This strap closes a thigh cuff on a walking exoskeleton across the front of the leg. One goes on each leg, so 100 a year, and the same strap should serve left and right.

Angles are counted from the front of the thigh. The strap lies on a shell of 83 mm outside radius, whose edge is at 36 degrees. It is held there by two 4 mm rivets at 46 degrees, 18 mm apart across the strap. A cam buckle for 38 mm webbing sits on the other side; its rivets are at -10 degrees and its cam is 14 mm nearer to the shell. The strap passes under the cam, and a therapist pulls it tight by hand.

When the knee drives at its peak, the cuff's two straps together hold 640 N, shared by their two ends. Allow for one strap taking it all. It is wiped down daily.

The buckle fixes the width, so this is 38 mm webbing, 2 mm thick, cut to length.

It spans 118 degrees of the cuff, about 173 mm. It starts 20 degrees inside the shell's edge, which puts the rivets 10 degrees, or 15 mm, from its end. Past the cam about 90 mm of tail remain, to pull on and to let out for a larger thigh.

If one strap takes the whole 640 N, each end carries 320 N. Across the two rivet holes 38 - 2 × 4.1 = 29.8 mm of webbing are left, so the stress is 320 / (29.8 × 2) = 5.4 MPa.

The pair of 4.1 mm holes is punched at both ends. Either end can then be riveted down, and one strap fits both legs; the spare pair stays in the tail.

CAD program (CadQuery, mm):

```python
"""Upper thigh strap, about the cuff's axis, with z up from the hip.

It is drawn with its middle at the front. On the leg it is turned 3 degrees toward the other leg, which brings the rivet holes from 49 to 46 degrees.
"""

import math

import cadquery as cq

SIDES = 1, -1  # the wearer's left is +x, and he walks toward -y


def about(width, middle=0):
    return middle - width / 2, middle + width / 2


CUFF_SIZES = {440: (-18, -12), 480: (-9, -6), 520: (0, 0), 580: (12, 8)}  # the narrowest pelvis for each size, and what it adds to the radii of thigh and shin
THIGH_GROWTH = CUFF_SIZES[520][0]  # the size that is fitted
CUFF_TAPER = 4
SHELL_T = 3
WEB_T = 2
CUFF_STRAP_W = 38
THIGH_CUFF = dict(top=-205, radius=84 + THIGH_GROWTH, straps=(-262, -342))
SHELL_ARC = (36, 268)
STRAP_LAP = 20
STRAP_ARC = -62, SHELL_ARC[0] + STRAP_LAP
RIVET_D = 4
RIVET_ROWS = about(18)
RIVET_HOLE = RIVET_D + 0.1


def cuff_wall(cuff):
    """The pad's skin where it crosses +x: y up along it from its top, z outward."""
    taper = math.radians(CUFF_TAPER)
    return cq.Plane(
        origin=(cuff["radius"], 0, cuff["top"]),
        xDir=(0, 1, 0),
        normal=(math.cos(taper), 0, -math.sin(taper)),
    )


def cuff_band(cuff, arc, heights, thickness, out=0):
    low, high = (z - cuff["top"] for z in heights)
    wall = cuff_wall(cuff)
    corners = [
        wall.toWorldCoords((0, up, depth))
        for up, depth in [(low, out), (low, out + thickness), (high, out + thickness), (high, out)]
    ]
    return (
        cq.Workplane("XZ")
        .polyline([(p.x, p.z) for p in corners])
        .close()
        .revolve(arc[1] - arc[0], (0, 0, 0), (0, 1, 0))
        .rotate((0, 0, 0), (0, 0, 1), arc[0] - 90)
    )


cuff = THIGH_CUFF
arc = STRAP_ARC
z = cuff["straps"][0]

# This strap lies over the shell and the buckle's base
strap = cuff_band(cuff, about(arc[1] - arc[0]), about(CUFF_STRAP_W, z), WEB_T, SHELL_T)

# Angle of the rivets from the strap's middle; it is punched for either leg
rivet_angle = arc[1] - STRAP_LAP / 2 - sum(arc) / 2
rivet_holes = (
    cq.Workplane(cuff_wall(cuff))
    .workplane(offset=-1)
    .pushPoints([(0, z + up - cuff["top"]) for up in RIVET_ROWS])
    .circle(RIVET_HOLE / 2)
    .extrude(SHELL_T + WEB_T + 2)
)
for side in SIDES:
    strap = strap.cut(rivet_holes.rotate((0, 0, 0), (0, 0, 1), side * rivet_angle - 90))

result = strap
```
